We need the foot of a palletizing robot, 300 a year. Datum: floor level under the swivel axis, x ahead, z up, mm.

- Floor: eight M20 anchors at (−250, ±210), (−210, ±210), (210, ±210), (250, ±160); 20 H7 dowels at (230, −185), (−230, 185).
- Swivel reducer: seats at z 195, spigot 380, flange 460, sixteen M12 on a 426 circle.
- Stop lever: seats at z 232 on a 25 mm shoulder bolt, M20, at (−412, 0). It swings 22° each way onto a damper. Each damper's seat lies 112 along the swung lever, 70 beside its centreline, at z 258, and takes 170 kN.
- Rear connector plate: seats at x −454, needs an opening 280 wide from z 50 to 168. The plate is 336 wide from z 22 to 196, on a gasket, with ten M6.
- Floor plate: closes the underside against splashes. 484 across, seats on a gasket at z 10, twelve M6 on a 468 circle.
- Hand-hole cover: seats on a gasket at z 207 over a 74 mm hole at (−384, −183), four M5.
- Blind grommet: plugs a 56 mm core hole in the −y side, at x −240, z 105.
- Earth lug: seats at z 207, M6, at (−418, 128).

Nine lines loop inside on an 80 mm radius and rise through the reducer. The arm's static overturning moment is about 10 kN m; swivel torque peaks at 7,800 N m. Splashing water.

The 170 kN stop shock decides the material: ductile iron yields before it cracks. The body has to be hollow for the cable loop, with thick and thin places, so it is sand-cast over one core and then milled.

A drum of 243 mm radius with an 18 mm wall stands under the reducer, with six 16 mm ribs inside. A box behind it holds the connectors and carries the stop. Under the lever's bolt the lid is 66 mm thick from the lever's seat to the core. That lets the bolt's shoulder sink 24 mm into the iron and keeps its thread blind, so no water enters there. Each damper backs onto a cast abutment, and a toe ties this to the plinth.

The feet are 40 mm high and spot-faced to 38 at the anchors. A channel and a round recess, both 10 mm deep, leave the four corners and a narrow strip along each side to be milled flat, so the base doesn't rock on its middle.

The part in CadQuery (millimetres):

```python
"""Base."""

import math
import cadquery as cq


class Screws:
    """A pattern of cap screws. Across an axis, places are (y, z) for x, (x, z) for y and (x, y) for z."""

    def __init__(self, side, spots, m, length, seat, joint):
        self.side = side  # the side on which the heads lie, such as "+z"
        self.spots = spots
        self.m = m
        self.length = length
        self.seat = seat  # where the heads bear
        self.joint = joint  # where the tapped holes begin

    @property
    def tapped(self):
        return self.length - abs(self.joint - self.seat) + 2 * PITCH[self.m]

    def moved(self, du=0, dv=0, dh=0):
        return Screws(self.side, [(u + du, v + dv) for u, v in self.spots], self.m, self.length, self.seat + dh, self.joint + dh)


class Damper:
    """A buffer that takes one overrun by being crushed, and is then changed."""

    def __init__(self, d, height, m, stud, stroke, force):
        self.d = d
        self.height = height
        self.m = m  # of its stud
        self.stud = stud
        self.stroke = stroke
        self.force = force  # kN


def polar(radius, angle, at=(0, 0)):
    return (at[0] + radius * math.cos(math.radians(angle)), at[1] + radius * math.sin(math.radians(angle)))


def ring(circle, count, first=0):
    return [polar(circle / 2, first + 360 * k / count) for k in range(count)]


def grid(us, vs):
    return [(u, v) for u in us for v in vs]


DRAFT, STOCK, LEAD_IN = 1.2, 4, 0.8
PITCH = {3: 0.5, 4: 0.7, 5: 0.8, 6: 1, 8: 1.25, 10: 1.5, 12: 1.75, 16: 2, 20: 2.5}
TAP_DRILL = {3: 2.5, 4: 3.3, 5: 4.2, 6: 5, 8: 6.8, 10: 8.5, 12: 10.2, 16: 14, 20: 17.5}
CLEARANCE = {3: 3.4, 4: 4.5, 5: 5.5, 6: 6.6, 8: 9, 10: 11, 12: 13.5, 16: 17.5}
DRILL_POINT = 140
GASKET_SQUEEZED = 1.25
BASE_REAR, BASE_FRONT, BASE_HALF, BASE_PARTING, FOOT_TOP, BASE_WALL = -450, 290, 250, 10, 40, 18
DRUM_R, DRUM_TOP, BASE_TOP, BASE_CEILING, BOX_FRONT, BOX_TOP, NECK_HALF = 243, 186, 195, 160, -300, 206, 165
NOSE_FRONT, NOSE_HALF = 266, 132
FLOOR_HOLE, FLOOR_SPOT_FACE, FLOOR_SEAT = 22, 38, 38  # for M20 anchor bolts
FLOOR_HOLES = grid((-250, -210, 210), (-210, 210)) + grid((250,), (-160, 160))
FLOOR_DOWEL, FLOOR_DOWELS = 20, [(230, -185), (-230, 185)]  # 20 H7
JACK_HOLE, JACK_HOLES = 25, [(170, -220), (-170, -220)]
FLOOR_RECESS = 488
FLOOR_SHEET = 2
CHANNEL_HALF = 98
FLOOR_PLATE_SCREWS = Screws("-z", ring(468, 12, 15), 6, 12, BASE_PARTING - GASKET_SQUEEZED - FLOOR_SHEET, BASE_PARTING)
WINDOW_HALF, WINDOW_SPAN, PANEL_HALF, PANEL_SPAN, PANEL_SHEET = 140, (50, 168), 168, (22, 196), 6  # rear window
PANEL_BACK, PANEL_MIDDLE = BASE_REAR - 4, sum(PANEL_SPAN) / 2
PANEL_INSIDE = PANEL_BACK - GASKET_SQUEEZED
PANEL_FACE = PANEL_INSIDE - PANEL_SHEET
PANEL_SCREWS = Screws("-x", grid((-155, -52, 52, 155), (32, 186)) + grid((-155, 155), (PANEL_MIDDLE,)), 6, 20, PANEL_FACE, PANEL_BACK)
BOX_COVER = [(-434, -230, 10), (-318, -230, 10), (-318, -170, 10), (-406, -114, 10), (-434, -114, 10)]  # one corner makes way for the swivel stop
BOX_COVER_SEAT, BOX_COVER_SHEET, HAND_HOLE, HAND_HOLE_AT = BOX_TOP + 1, 3, 74, (-384, -183)
BOX_COVER_SCREWS = Screws("+z", [(-424, -220), (-328, -220), (-328, -177), (-424, -124)], 5, 12, BOX_COVER_SEAT + GASKET_SQUEEZED + BOX_COVER_SHEET, BOX_COVER_SEAT)
NECK_HOLE = 56
NECK_HOLE_AT = (-240, 105)
PLINTH_TOP, PLINTH_HALF, LEVER_SEAT, LEVER_PAD = 224, 92, 232, 56
LEVER_PIVOT = (-412, 0)
LEVER_WIDTH = 40
LEVER_SWING = 22
LEVER_BOLT, LEVER_BOLT_SUNK = (25, 70, 20, 27), 24  # the bolt's shoulder and thread, each with its length
S_DAMPER, S_DAMPER_OUT, S_DAMPER_UP = Damper(50, 50, 10, 20, 32, 170), 112, 258
ABUTMENT_FACE, ABUTMENT_TOP, ABUTMENT_PAD = LEVER_WIDTH / 2 + S_DAMPER.height, 286, 60
ABUTMENT = [(28, ABUTMENT_FACE + 1, 8), (174, ABUTMENT_FACE + 1, 8), (174, 94, 10), (150, 116, 20), (44, 97, 20)]
ABUTMENT_TOE = [(28, 20, 8), (174, 20, 8), (170, 85, 8), (42, 85, 8)]  # ties the abutment to the plinth
LID_PAD, LID_PAD_FOOT = [(-450, -98, 10), (-335, -160, 20), (-236, -160, 10), (-236, 160, 10), (-335, 160, 20), (-450, 98, 10)], 166
S_SPIGOT = 380
S_FLANGE = 460
S_FLANGE_TOP = 222
S_CASE_SCREWS = Screws("+z", ring(426, 16, 11.25), 12, 50, S_FLANGE_TOP, BASE_TOP)
PANEL_EARTH_AT = (80, 182)
BASE_EARTH_AT = (-418, 128)
BASE_EARTH_BOSS = 44
LUG_PALM = (10, 1.7)
TOOTHED_WASHER = (6.4, 11, 0.7)
EARTH_SCREW = Screws("+z", [(0, 0)], 6, 10, LUG_PALM[1] + TOOTHED_WASHER[2], 0)
EARTH_POCKET = 3  # in the rim behind the plate's earth screw, so that the gasket closes round its tip


def point(axis, u, v, h):
    return cq.Vector({"x": (h, u, v), "y": (u, h, v), "z": (u, v, h)}[axis[-1]])


def frame(axis, at=(0, 0), h=0, turn=0):
    """The plane across that axis, whose own x is turned from u toward v."""
    return cq.Plane(point(axis, *at, h), point(axis, *polar(1, turn), 0), point(axis, 0, 0, 1))


def filleted(corners):
    """The corner circles of a polygon of (u, v, radius), listed anticlockwise; a hollow corner's radius turns negative."""
    circles = []
    for before, (u, v, r), after in zip([corners[-1], *corners], corners, [*corners[1:], corners[0]]):
        a, b = (cq.Vector(p[0] - u, p[1] - v, 0).normalized() for p in (before, after))
        centre = cq.Vector(u, v, 0) + (a + b) * (r / abs(a.cross(b).z))
        circles.append((centre.x, centre.y, math.copysign(r, b.cross(a).z)))
    return circles


def oblong(us, vs, r):
    (u0, u1), (v0, v1) = sorted(us), sorted(vs)
    return filleted([(u0, v0, r), (u1, v0, r), (u1, v1, r), (u0, v1, r)])


def centred(at, size, radius):
    return oblong(*[(middle - length / 2, middle + length / 2) for middle, length in zip(at, size)], radius)


def belt(axis, circles, h, inset=0):
    """The outline of a belt laid anticlockwise round circles (u, v, radius); it passes inside those of negative radius."""
    circles = [(u, v, r - inset) for u, v, r in circles]
    if len(circles) == 1:
        return cq.Workplane(frame(axis, circles[0][:2], h, 17)).circle(circles[0][2])
    followers = [*circles[1:], circles[0]]
    normals = [math.degrees(math.atan2(b[1] - a[1], b[0] - a[0]) - math.acos((a[2] - b[2]) / math.dist(a[:2], b[:2]))) for a, b in zip(circles, followers)]
    outline = cq.Workplane(frame(axis, h=h)).moveTo(*polar(circles[0][2], normals[-1], circles[0]))
    for circle, following, start, end in zip(circles, followers, [normals[-1], *normals], normals):
        sweep = (end - start) % 360 if circle[2] > 0 else -((start - end) % 360)
        outline = outline.threePointArc(polar(circle[2], start + sweep / 2, circle), polar(circle[2], end, circle))
        outline = outline.lineTo(*polar(following[2], end, following))
    return outline.close()


def prism(axis, circles, h0, h1, draft=0, edge=0):
    """The outline drawn from h0 to h1, leaning in by the draft, with its far edge rounded."""
    if draft:
        inset = abs(h1 - h0) * math.tan(math.radians(draft))
        solid = cq.Workplane(obj=cq.Solid.makeLoft([belt(axis, circles, h0).val(), belt(axis, circles, h1, inset).val()], True))
    else:
        solid = belt(axis, circles, h0).extrude(h1 - h0)
    far = (">" if h1 > h0 else "<") + axis.upper()
    return solid.faces(far).edges().fillet(edge) if edge else solid


def slab(axis, circles, h0, parting, h1, edges=(0, 0)):
    """A cast body that leans in both ways from its parting."""
    return prism(axis, circles, parting, h0, DRAFT, edges[0]).union(prism(axis, circles, parting, h1, DRAFT, edges[1]))


def rod(axis, d, h0, h1, at=(0, 0)):
    return cq.Workplane(frame(axis, at, min(h0, h1), 17)).circle(d / 2).extrude(abs(h1 - h0))


def block(xs, ys, zs):
    return cq.Workplane(origin=(min(xs), min(ys), min(zs))).box(*(abs(b - a) for a, b in (xs, ys, zs)), centered=False)


def spun(axis, profile, at=(0, 0)):
    """The turned profile of (diameter, height) corners, revolved about the axis."""
    out, along = point(axis, *polar(1, 17), 0), point(axis, 0, 0, 1)
    half = cq.Workplane(cq.Plane(point(axis, *at, 0), out, out.cross(along)))
    return half.polyline([(d / 2, h) for d, h in profile]).close().revolve(360, (0, 0, 0), (0, 1, 0))


def seat(axis, d, mouth, floor, at=(0, 0)):
    """A bored seat with a lead-in at its mouth."""
    way = math.copysign(LEAD_IN, floor - mouth)
    return spun(axis, [(0, mouth), (d + 2 * LEAD_IN, mouth), (d, mouth + way), (d, floor), (0, floor)], at)


def rods(axis, d, h0, h1, spots):
    return cq.Workplane().newObject([rod(axis, d, h0, h1, at).val() for at in spots])


def threaded(side, spots, m, face, depth):
    """Blind tapped holes: the thread, two pitches of core hole and the drill's point."""
    way, core = -1 if side[0] == "+" else 1, TAP_DRILL[m]
    end, floor = face + way * depth, face + way * (depth + 2 * PITCH[m])
    tip = floor + way * core / 2 / math.tan(math.radians(DRILL_POINT / 2))
    profile = [(0, face - way * 0.5), (m, face - way * 0.5), (m, end), (core, end), (core, floor), (0, tip)]
    return cq.Workplane().newObject([spun(side, profile, at).val() for at in spots])


def tapped(screws):
    return threaded(screws.side, screws.spots, screws.m, screws.joint, screws.tapped)


def grown(corners, margin):
    return [(u, v, r + margin) for u, v, r in filleted(corners)]


def blend(body, addition, radius):
    """Adds a cast body, with a fillet in the seam."""
    old = cq.Compound.makeCompound(body.edges().vals() + addition.edges().vals())

    def in_seam(edge):
        return any(cq.Vertex.makeVertex(*edge.positionAt(t).toTuple()).distance(old) > 1e-3 for t in (0.3, 0.6))

    return body.union(addition).edges().filter(in_seam).fillet(radius)


def swung(piece, way):
    """Puts a piece drawn from the lever's pivot at one end of the lever's swing."""
    return piece.rotate((0, 0, 0), (0, 0, 1), way * LEVER_SWING).translate((*LEVER_PIVOT, 0))


def base_skin():
    inner = BASE_HALF - 3
    foot = filleted([(-325, -BASE_HALF, 20), (BASE_FRONT, -BASE_HALF, 35), (BASE_FRONT, -150, 70), (272, -95, 70), (272, 95, 70), (BASE_FRONT, 150, 70), (BASE_FRONT, BASE_HALF, 35), (-325, BASE_HALF, 20)])
    box = filleted([(BASE_REAR, -inner, 14), (BOX_FRONT, -inner, 26), (BOX_FRONT, -NECK_HALF, 20), (-150, -NECK_HALF, 20), (-150, NECK_HALF, 20), (BOX_FRONT, NECK_HALF, 20), (BOX_FRONT, inner, 26), (BASE_REAR, inner, 14)])
    skin = slab("z", foot, -STOCK, BASE_PARTING, FOOT_TOP, (0, 5))
    skin = blend(skin, prism("z", box, BASE_PARTING, BOX_TOP, DRAFT, 8), 4)
    skin = blend(skin, prism("z", [(0, 0, DRUM_R)], BASE_PARTING, DRUM_TOP, DRAFT, 5), 4)
    skin = blend(skin, prism("z", oblong((120, NOSE_FRONT), (-NOSE_HALF, NOSE_HALF), 16), BASE_PARTING, DRUM_TOP - 4, DRAFT, 8), 4)
    skin = skin.union(prism("z", [(0, 0, S_FLANGE / 2 + 2)], DRUM_TOP - 10, BASE_TOP + STOCK, DRAFT))
    skin = blend(skin, prism("z", oblong((-400, -246), (-PLINTH_HALF, PLINTH_HALF), 16), BOX_TOP - 10, PLINTH_TOP, 5, 3), 4)
    skin = skin.union(prism("z", [(*LEVER_PIVOT, LEVER_PAD / 2 + 2)], BOX_TOP - 10, LEVER_SEAT + STOCK, 3))
    for way in (1, -1):
        for corners, top in ((ABUTMENT, ABUTMENT_TOP), (ABUTMENT_TOE, PLINTH_TOP)):
            skin = skin.union(swung(prism("z", filleted([(u, way * v, r) for u, v, r in corners[::way]]), BOX_TOP - 10, top, DRAFT, 4), way))
        pad = centred((S_DAMPER_OUT, way * (ABUTMENT_FACE + 4)), (ABUTMENT_PAD, 18), 4)
        skin = skin.union(swung(prism("z", pad, BOX_TOP - 10, ABUTMENT_TOP - 1, DRAFT), way))
    skin = skin.union(prism("x", oblong((-PANEL_HALF, PANEL_HALF), PANEL_SPAN, 12), PANEL_BACK - STOCK, BASE_REAR + 10))  # rim of the rear window
    for boss in (grown(BOX_COVER, 2), [(*BASE_EARTH_AT, BASE_EARTH_BOSS / 2 - 2)]):
        skin = skin.union(prism("z", boss, BOX_TOP - 5, BOX_COVER_SEAT + STOCK, 5))
    for x, r in ((-200, 20), (-118, 17)):
        for h in (FOOT_TOP + 1, -STOCK - 1):
            skin = skin.cut(prism("z", [(x, -BASE_HALF - 8, r)], BASE_PARTING, h, -DRAFT))
    return skin


def base_room():
    """What the core leaves hollow."""
    inner = BASE_HALF - 3 - BASE_WALL
    room = prism("z", [(0, 0, DRUM_R - BASE_WALL)], -STOCK - 1, BASE_CEILING, DRAFT, 10)
    rib = prism("z", oblong((180, 260), (-8, 8), 7), BASE_PARTING + 5, BASE_CEILING + 1)
    for a in (45, 90, 135, 225, 270, 315):  # ribs
        room = room.cut(rib.rotate((0, 0, 0), (0, 0, 1), a))
    return (
        room.union(rod("z", S_SPIGOT - 2 * STOCK, BASE_CEILING - 5, BOX_TOP + 1))
        .union(prism("z", oblong((170, NOSE_FRONT - BASE_WALL - 3), (BASE_WALL + 2 - NOSE_HALF, NOSE_HALF - BASE_WALL - 2), 12), 32, BASE_CEILING - 6, DRAFT, 8))
        .union(slab("z", oblong((BASE_REAR + BASE_WALL, BOX_FRONT - BASE_WALL), (-inner, inner), 14), 26, 40, BOX_TOP - BASE_WALL, (8, 8)))
        .union(prism("x", oblong((-138, 138), (27, BASE_CEILING - 12), 14), BOX_FRONT - 2 * BASE_WALL, -150))
        .union(prism("x", oblong((-140, 140), (100, BOX_TOP - BASE_WALL - 1), 14), BOX_FRONT - 2 * BASE_WALL, -256, 0, 8))
        .cut(prism("z", filleted(LID_PAD), BOX_TOP - BASE_WALL + 1, LID_PAD_FOOT, 20, 6))
        .union(rod("y", NECK_HOLE, -NECK_HALF - 5, -100, NECK_HOLE_AT))
        .union(prism("x", oblong((-WINDOW_HALF, WINDOW_HALF), WINDOW_SPAN, 14), PANEL_BACK - STOCK - 1, BASE_REAR + BASE_WALL + 6))
    )


base = (
    base_skin()
    .cut(base_room())
    .cut(block((-340, 300), (-260, 260), (-10, 0)))
    .cut(block((-340, 300), (-CHANNEL_HALF, CHANNEL_HALF), (-10, BASE_PARTING)))
    .cut(rod("z", FLOOR_RECESS, -10, BASE_PARTING))
    .cut(rod("z", S_FLANGE + 12, BASE_TOP, BOX_TOP + 5))
    .cut(block((PANEL_BACK - 10, PANEL_BACK), (-BASE_HALF, BASE_HALF), (0, BOX_TOP)))
    .cut(seat("z", S_SPIGOT, BASE_TOP, BASE_CEILING - 1))
    .cut(prism("z", grown(BOX_COVER, 4), BOX_COVER_SEAT, BOX_COVER_SEAT + 10))
    .cut(rod("z", HAND_HOLE, BOX_TOP - BASE_WALL - 2, BOX_COVER_SEAT, HAND_HOLE_AT))
    .cut(tapped(BOX_COVER_SCREWS))
    .cut(rods("z", FLOOR_SPOT_FACE, FLOOR_SEAT, FOOT_TOP + 1, FLOOR_HOLES))
    .cut(rods("z", FLOOR_HOLE, -1, FOOT_TOP, FLOOR_HOLES))
    .cut(rods("z", FLOOR_DOWEL, -1, FOOT_TOP + 1, FLOOR_DOWELS))
    .cut(rods("z", JACK_HOLE, -1, FOOT_TOP + 1, JACK_HOLES))
    .cut(tapped(S_CASE_SCREWS))
    .cut(tapped(FLOOR_PLATE_SCREWS))
    .cut(tapped(PANEL_SCREWS))
    .cut(rod("x", CLEARANCE[EARTH_SCREW.m], PANEL_BACK, PANEL_BACK + EARTH_POCKET, PANEL_EARTH_AT))
    .cut(rod("z", LEVER_PAD + 6, LEVER_SEAT, LEVER_SEAT + 10, LEVER_PIVOT))
    .cut(rod("z", LEVER_BOLT[0], LEVER_SEAT - LEVER_BOLT_SUNK, LEVER_SEAT, LEVER_PIVOT))
    .cut(threaded("+z", [LEVER_PIVOT], LEVER_BOLT[2], LEVER_SEAT - LEVER_BOLT_SUNK, LEVER_BOLT[3] + 4))
)
for way in (1, -1):
    facing = block((S_DAMPER_OUT - ABUTMENT_PAD, S_DAMPER_OUT + ABUTMENT_PAD), (way * (ABUTMENT_FACE - 10), way * ABUTMENT_FACE), (LEVER_SEAT - 2, ABUTMENT_TOP))
    stud_hole = threaded("-y" if way > 0 else "+y", [(S_DAMPER_OUT, S_DAMPER_UP)], S_DAMPER.m, way * ABUTMENT_FACE, S_DAMPER.stud + 3)
    base = base.cut(swung(facing, way)).cut(swung(stud_hole, way))
base = base.cut(rod("z", BASE_EARTH_BOSS, BOX_COVER_SEAT, BOX_COVER_SEAT + 10, BASE_EARTH_AT)).cut(tapped(EARTH_SCREW.moved(*BASE_EARTH_AT, BOX_COVER_SEAT)))

result = base
```
